At the tip of each of a drone's four arms an LED shines out through a slot in the wall, and a clear piece must cover that slot and spread the light. Taking the wall's outer face and the arm's underside as datums, the wall is 1.1 mm thick, the slot is open below, 5.1 mm wide at its top 4.6 mm up and 5.6 mm wide at the bottom, the pocket behind is 6.4 mm wide, the LED's board stands 3.2 mm behind the outer face, and a cover later fills the lowest 1.1 mm of the pocket. The piece goes in from below by hand, sees knocks and sunlight but no steady load, and is needed 240,000 times a year.

With 240,000 to fit by hand, the lens should hold itself without glue or screw. It is shaped like an H in plan: an inner flange and an outer plate, joined by a neck that slides up the slot. The arm's cover then traps it.

The neck is 5.0 mm wide and 1.25 mm long, for a wall of 1.1 mm. The flange behind it is 6.2 mm wide and 1 mm thick, and ends 1 mm before the board to leave room for the LED.

Outside, the plate is 6.2 x 6.4 mm and 1.2 mm thick. It overlaps the slot at both sides and the top, and reaches 1.0 mm below the arm, where it hides the slot's open end. Its edges lean inward, so that less catches on them.

Polycarbonate passes the light and withstands knocks, but a plain grade yellows in sunlight, so it must be a UV-stabilised one. It is also a lightly diffusing one. The faces by which the light enters and leaves are flat and parallel, so in clear material each ray would go on at the angle at which it came; the diffusing grade scatters it on its 3.45 mm through flange, neck and plate, and costs a little brightness. The gate is on the hidden flange.

The part in build123d (millimetres):

```python
"""Lamp lens. x points outward, with the wall's outer face at x = LUG_R; z = 0 is the arm's underside."""

import math
from build123d import *

ARM_WALL = 1.2
COVER_T = 1.1
POD_SEAT = 5.8
LUG_R = 11.3
LUG_H = 6.4
LENS_HALF = 2.5
LAMP_W = 6.2
ADD = Mode.ADD
HERE = Location()


def slope(degrees):
    return math.tan(math.radians(degrees))


def spot(u, v, w, axis="z"):
    """A point of a sketch that lies across that axis, w along it."""
    return {"x": Vector(w, u, v), "y": Vector(u, w, v), "z": Vector(u, v, w)}[axis]


def oblong(u0, u1, v0, v1, r=0):
    return [(u0, v0, r), (u1, v0, r), (u1, v1, r), (u0, v1, r)]


def corners(points):
    return zip(points[-1:] + points[:-1], points, points[1:] + points[:1])


def grown(points, by):
    """The outline moved outward on every side."""
    hand = math.copysign(1, sum(b[0] * c[1] - c[0] * b[1] for _, b, c in corners(points)))
    moved = []
    for a, b, c in corners(points):
        m, n = (Vector(q[1] - p[1], p[0] - q[0]).normalized() * hand for p, q in ((a, b), (b, c)))
        shift = (m + n) * (by / (1 + m.dot(n)))
        radius = max(b[2] + by * math.copysign(1, m.cross(n).Z * hand), 0.2) if b[2:] and b[2] else 0
        moved.append((b[0] + shift.X, b[1] + shift.Y, radius))
    return moved


def sketch(points, w=0.0, axis="z"):
    """A closed outline of lines, with an arc at each corner that has a radius."""
    turns = []
    for a, b, c in corners(points):
        p, radius = spot(*b[:2], w, axis), b[2] if b[2:] else 0
        m, n = ((spot(*q[:2], w, axis) - p).normalized() for q in (a, c))
        half = math.radians(m.get_angle(n)) / 2
        turns.append([p + m * (radius / math.tan(half)), p + (m + n).normalized() * (radius / math.sin(half) - radius),
                      p + n * (radius / math.tan(half))] if radius else [p])
    edges = []
    for _, turn, following in corners(turns):
        edges += [Edge.make_three_point_arc(*turn)] if turn[1:] else []
        edges.append(Edge.make_line(turn[-1], following[0]))
    return Wire(edges)


def feature(solid, mode=ADD, at=HERE, twin=False):
    """Adds or cuts a solid at one place or several; twin repeats it mirrored in the YZ plane."""
    placed = [solid.moved(place) for place in (at if isinstance(at, list) else [at])]
    add(placed + [s.mirror(Plane.YZ) for s in placed if twin], mode=mode)


def blend(levels, mode=ADD, axis="z", ruled=True, **where):
    """A loft through outlines, given by their place along the axis."""
    feature(Solid.make_loft([sketch(points, w, axis) for w, points in levels.items()], ruled=ruled), mode, **where)


def pad(points, start, end, draft=0.0, mode=ADD, axis="z", **where):
    """An outline extruded from start to end, narrowing by its draft."""
    if draft:
        blend({start: points, end: grown(points, -abs(end - start) * slope(draft))}, mode, axis, **where)
    else:
        feature(Solid.extrude(Face(sketch(points, start, axis)), spot(0, 0, end - start, axis)), mode, **where)


POD_ROOM = POD_SEAT - ARM_WALL

# Moulded in a lightly diffusing grade, as its flat faces don't spread the light
with BuildPart() as lens:
    pad(oblong(LUG_R - 2.2, LUG_R - 1.2, -LAMP_W / 2, LAMP_W / 2), COVER_T, POD_ROOM - 0.15)
    pad(oblong(LUG_R - 1.2, LUG_R + 0.05, -LENS_HALF, LENS_HALF), COVER_T, POD_ROOM - 0.15)
    blend({LUG_R + 0.05: oblong(-LAMP_W / 2, LAMP_W / 2, -1.0, LUG_H - 1.0, 0.5),
           LUG_R + 1.25: oblong(0.3 - LAMP_W / 2, LAMP_W / 2 - 0.3, -0.7, LUG_H - 1.3, 0.3)}, axis="x")

result = lens.part
```
